- Needed: 100,000 a year, to close the lifting unit of a drawing toy and steady its two arms. Millimetres; z from the table with the unit down, front at −y.
- Below: a floor at z 48, 97 across, with four 4.4 screw bosses up to z 60.3 at (±16, −36) and (±15, 41).
- Arms: 9 wide, 4.8 thick, centred at z 51.5, turning ±40° about (±26, 4). Behind its pivot each has a finger, 2.4 wide and reaching 13.5 from the pivot, which presses its switch at the forward end of the swing. Each has a 6 mm journal from z 59.3 to 64.6; its motor supports the shaft at z 46. Journal play may drop a pen 172 away by 0.7.
- The cover stops the arms just past 40°, before their switches bottom.
- Switches: tops at z 53.8, at (±19.8, 17.7), loose on pegs.
- Two 3 mm columns at (0, −40), (0, 7) guide the unit; fixed 7.1 posts pass at (±36, −22.5), (±22.5, 36); leads pass at (0, 35).
- Top stop: a deck at z 73, after 8 of lift.

The journals want their bearings as high as possible above the motors, so the bosses on the roof end at z 64.6. With 0.12 mm of play a journal leans 0.06 mm from its centre over 18.6 mm, so a pen 172 mm away drops 0.06 / 18.6 × 172 = 0.6 mm. The upper column guides end at the same height. All of these holes open with 15° funnels, because journals and columns enter them blind.

I mould it in ABS with a 1.5 mm roof and a rim up to z 65, which meets the deck after exactly 8 mm. The sides open in a fan for each arm, and the fan's end walls stop the arm at about 40.5°.

Two diagonal screw sockets fit their bosses closely, with 0.12 mm of play, and set the bearings over the motors. The other two are looser, so that four fits don't fight. Short posts under the roof end 0.2 mm above the switches and keep them on their pegs.

CAD program (build123d, mm):

```python
"""Carriage cover."""

import math
from build123d import *

DRAFT = 0.6
BLEND = 0.6
CLEAR_D = 2.6
BOSS_D = 4.4
SOCKET_D, SOCKET_H = 4.8, 0.8  # a boss's end stands in a socket and locates the piece
WINDOW_R = 1.5
WELL_R = 42.5
WELL_ANGLES = (-32, 58)
WELL_OUT = 6.8
WELL_DRAFT = 0.55
WELL_PLAY = 1.1
DECK_Z = 73
DRUM_R, DRUM_WALL, FLOOR_Z, ROOF_Z, DRUM_TOP = 48.5, 1.5, (46, 48), 59.5, 65
FAN_FROM, ROOF_BOSS = 5.6, (13, 6.4, 2.2)  # the walls beside a stub arm; the boss over the rear one: its place along the wall, diameter and height
COVER_SCREWS, RISER_Y, RISER_SIZE = ((16, -36), (15, 41)), 35, (20, 9)
COLUMN_D = 3
COLUMN_Y = (-40, 7)
COLUMN_PLAY = 0.12
COLUMN_SLOT = 3.7
BEARING_TOP = 64.6
FUNNEL = (2.2, 15)  # length and angle of the lead-ins to the cover's bearings
SWITCH_PRESS = 0.6
SUB_MICROSWITCH_T = 5.8  # case thickness
SUB_MICROSWITCH_FREE = 5.9  # actuator's top at rest, above the holes
SHOULDER_X = 26
SHOULDER_Y = 4
SWING = 40
STUB_W = 9
FINGER_L = 13.5
FINGER_W = 2.4
JOURNAL_D = 6
RUN_PLAY = 0.12
BASE, CUT = (Align.CENTER, Align.CENTER, Align.MIN), Mode.SUBTRACT


def lean(high, draft=DRAFT):
    return abs(high) * math.tan(math.radians(draft))


def polar(r, degrees):
    return Vector(r * math.cos(math.radians(degrees)), r * math.sin(math.radians(degrees)))


def both_sides(*points):
    return [(side * x, y) for x, y in points for side in (1, -1)]


def pin(d, start, end, mode=Mode.ADD):
    """A plain cylinder along z."""
    with Locations((0, 0, min(start, end))):
        Cylinder(d / 2, abs(end - start), align=BASE, mode=mode)


def post(d, root, tip, mode=Mode.ADD, draft=DRAFT):
    """A drafted post or hole along z, d across at its tip."""
    with Locations(Location((0, 0, root), (0 if tip > root else 180, 0, 0))):
        Cone(d / 2 + lean(tip - root, draft), d / 2, abs(tip - root), align=BASE, mode=mode)


def boss(d, root, tip):
    """A drafted post along z on a flat wall, with a blend round its foot."""
    r, back = d / 2 + lean(tip - root), root - math.copysign(0.2, tip - root)
    section = outline([(0, tip), (d / 2, tip), (r, root), (r + BLEND + 0.1, root), (r + BLEND + 0.1, back), (0, back)], radii=[(2, BLEND)])
    add(Solid.revolve(section.face(), 360, Axis.Z))


def bore(d, mouth, end, lead=0.3, angle=45):
    """A core pin's hole along z, with a lead-in at its mouth."""
    pin(d, mouth, end, CUT)
    post(d, mouth, mouth + math.copysign(lead, end - mouth), CUT, angle)


def rib(x, y, root, tip, mode=Mode.ADD, draft=DRAFT):
    """A drafted block or pocket along z, from x[0] to x[1] and y[0] to y[1] at its tip."""
    ends = [Wire.make_polygon([(x[0] - g, y[0] - g, z), (x[1] + g, y[0] - g, z), (x[1] + g, y[1] + g, z), (x[0] - g, y[1] + g, z)]) for z, g in ((root, lean(tip - root, draft)), (tip, 0))]
    add(Solid.make_loft(ends, ruled=True), mode=mode)


def outline(points, plane=Plane.XZ, radii=()):
    """A closed polygon as a sketch; radii: (index of a corner, its radius)."""
    with BuildSketch(plane) as sketch:
        turn = sum(a[0] * b[1] - a[1] * b[0] for a, b in zip(points, [*points[1:], points[0]]))
        Polygon(*(points if turn > 0 else points[::-1]), align=None)
        for corner, radius in radii:
            fillet(sketch.vertices().sort_by_distance(points[corner])[0], radius)
    return sketch.sketch


def slot(size, plane):
    with BuildSketch(plane) as sketch:
        SlotOverall(*size)
    return sketch.sketch


def guides(mouth, end, lead, angle=45):
    """The holes for both columns, entered from below. The front one is a slot, so that their spacing can't bind."""
    with Locations(COLUMNS[1]):
        bore(COLUMN_D + COLUMN_PLAY, mouth, end, lead, angle)
    section = slot((COLUMN_SLOT, COLUMN_D + COLUMN_PLAY), Plane((*COLUMNS[0], mouth + lead), x_dir=(0, 1, 0), z_dir=(0, 0, 1)))
    extrude(section, end - mouth - lead, mode=CUT)
    extrude(section, -lead, taper=-angle, mode=CUT)


def well_d(z):
    """The diameter at this height of the fixed posts that pass through the cover."""
    return WELL_OUT + 2 * lean(DECK_Z - z, WELL_DRAFT)


WELLS = both_sides(*[tuple(polar(WELL_R, angle))[:2] for angle in WELL_ANGLES])
COLUMNS = [(0, y) for y in COLUMN_Y]
SHOULDERS = [Location((SHOULDER_X, SHOULDER_Y, 0)), Location((-SHOULDER_X, SHOULDER_Y, 0), (0, 0, 180))]
SWITCHES = [  # each is pressed by its stub's finger at the forward end of the swing
    SHOULDERS[k] * Rot(0, 0, -side * SWING) * Pos(-FINGER_L, side * (FINGER_W / 2 + SUB_MICROSWITCH_FREE - SWITCH_PRESS), FLOOR_Z[1] + SUB_MICROSWITCH_T / 2)
    * Rot(0, 0, 180) * Rot(90 - side * 90, 0, 0) * Pos(0, 0, -SUB_MICROSWITCH_T / 2) for k, side in enumerate((1, -1))]
ROOF_BOSSES = both_sides(tuple((SHOULDERS[0] * Rot(0, 0, SWING) * Pos(ROOF_BOSS[0], STUB_W / 2 + 0.6)).position)[:2])

foot, top = FLOOR_Z[1] + 0.15, ROOF_Z + DRUM_WALL + SOCKET_H
flank, stop = STUB_W / 2, SWING + 0.5  # the arm stops before its home switch bottoms
body = [(0, foot), (DRUM_R - 0.15, foot), (DRUM_R, ROOF_Z), (DRUM_R - 0.1, DRUM_TOP), (0, DRUM_TOP)]
with BuildPart() as opening:  # the fan that a stub arm sweeps; its ends are the arm's stops
    ends = [polar(flank, way * (stop + 90)) + polar(far, way * stop) for way, far in ((-1, 4), (-1, 50), (1, 50), (1, 4))]
    extrude(outline([tuple(end)[:2] for end in ends], Plane((0, 0, ROOF_Z), x_dir=(1, 0, 0), z_dir=(0, 0, -1))), ROOF_Z - foot + 1, taper=-DRAFT)
    fillet(opening.edges().group_by(Axis.Z)[-1].filter_by(lambda edge: 40 < edge.length < 50), WINDOW_R)
with BuildPart() as cover:
    revolve(outline(body), Axis.Z)
    post(2 * (DRUM_R - DRUM_WALL - 0.25), foot, ROOF_Z, CUT)
    post(2 * (DRUM_R - DRUM_WALL - 0.1), DRUM_TOP, ROOF_Z + DRUM_WALL, CUT)
    for shoulder in SHOULDERS:
        for way in (1, -1):
            with Locations(shoulder * Rot(0, 0, way * stop)):
                rib((FAN_FROM, 32), sorted((way * (flank - 0.5), way * (flank + 1.2))), ROOF_Z, foot)
    revolve(outline(body), Axis.Z, mode=Mode.INTERSECT)
    with Locations(*SHOULDERS):
        add(opening.part, mode=CUT)
    with Locations(*ROOF_BOSSES):
        post(ROOF_BOSS[1], ROOF_Z, ROOF_Z - ROOF_BOSS[2])
        post(ROOF_BOSS[1] - 2.6, ROOF_Z + DRUM_WALL, ROOF_Z - ROOF_BOSS[2] + DRUM_WALL, CUT)
    with Locations(*SHOULDERS):
        boss(JOURNAL_D + 3.2, ROOF_Z + DRUM_WALL, BEARING_TOP)
        bore(JOURNAL_D + RUN_PLAY, ROOF_Z, BEARING_TOP, *FUNNEL)
    with Locations(*WELLS):
        pin(well_d(ROOF_Z) + WELL_PLAY, ROOF_Z, top, CUT)
    extrude(slot(RISER_SIZE, Plane((0, RISER_Y, ROOF_Z))), DRUM_WALL, mode=CUT)
    with Locations(*both_sides(*COVER_SCREWS)):
        post(SOCKET_D + 2, ROOF_Z + DRUM_WALL, top)
        pin(CLEAR_D, ROOF_Z, top, CUT)
    for at, d in zip(both_sides(*COVER_SCREWS), (BOSS_D + RUN_PLAY, SOCKET_D, SOCKET_D, BOSS_D + RUN_PLAY)):  # two close sockets set the journals over the motors
        with Locations(at):
            bore(d, ROOF_Z, ROOF_Z + SOCKET_H)
    with Locations(*COLUMNS):  # the upper guides
        boss(COLUMN_D + 3, ROOF_Z + DRUM_WALL, BEARING_TOP)
    guides(ROOF_Z, BEARING_TOP, *FUNNEL)
    with Locations(*[tuple(switch.position)[:2] for switch in SWITCHES]):  # these keep the home switches on their pegs
        boss(2.4, ROOF_Z, FLOOR_Z[1] + SUB_MICROSWITCH_T + 0.2)

result = cover.part
```
